Inside a motor's encoder cover a 6 mm round cable must be held so that a tug from outside never reaches the small plug on the circuit board. The cable lies half sunk in two ribs, each 1.1 mm thick and 3 mm apart between centres; on either side, 7 mm from the cable's axis and level with it, a 4.8 mm boss has a pilot 5.5 mm deep for a 2.2 mm thread-forming screw 6.5 mm long. The circuit board's face lies 6.4 mm from the cable's axis on the open side, the air inside is warm, and 20,000 motors a year need one each.

A saddle over the open half of the cable is enough, since the ribs hold the other half. It has a 3 mm radius groove under an arch and two flat ears that bear on the bosses. The arch rises 4.6 mm from the cable's axis, which leaves 1.8 mm to the board.

Friction on a smooth jacket is a poor hold, so a cross rib 1.2 mm wide presses 0.7 mm into the jacket. It sits between the two ribs below, with 0.35 mm free on each side, and puts a slight wave into the cable that a pull would have to drag through.

The ears are 2 mm thick, so 4.5 mm of each screw is left for the boss. Glass-filled PBT does not creep away under the screws as an unfilled plastic would, and the shape comes out of a simple two-part mould.

The model, in CadQuery:

```python
"""Cable clamp. Its ears bear at z = 0, and its arch stands toward -Z. A rib bites the jacket between the cradle's two ribs."""

import cadquery as cq

st_clear = 2.4
cable_d = 6
clamp_w, clamp_t, clamp_screw_x, clamp_bite = 6, 2, 7, 0.7  # a saddle inside the cover takes a pull on the cable

clamp_holes = [(clamp_screw_x, 0), (-clamp_screw_x, 0)]

arch_r = cable_d / 2 + clamp_t - 0.4
arch = (
    cq.Workplane("XZ")
    .moveTo(-arch_r, 0)
    .threePointArc((0, -arch_r), (arch_r, 0))
    .close()
    .extrude(clamp_w / 2, both=True)
)
bore = cq.Workplane("XZ").circle(cable_d / 2).extrude(clamp_w / 2, both=True)
rib = (
    cq.Workplane("XY")
    .box(cable_d - 1.6, 1.2, clamp_bite + 0.3, centered=(True, True, False))
    .translate((0, 0, -cable_d / 2 - 0.3))
)

clamp = (
    cq.Workplane("XY")
    .slot2D(2 * clamp_screw_x + clamp_w, clamp_w)
    .extrude(-clamp_t)
    .union(arch)
    .cut(bore)
    .union(rib)
    .pushPoints(clamp_holes)
    .hole(st_clear, clamp_t)
)

result = clamp
```
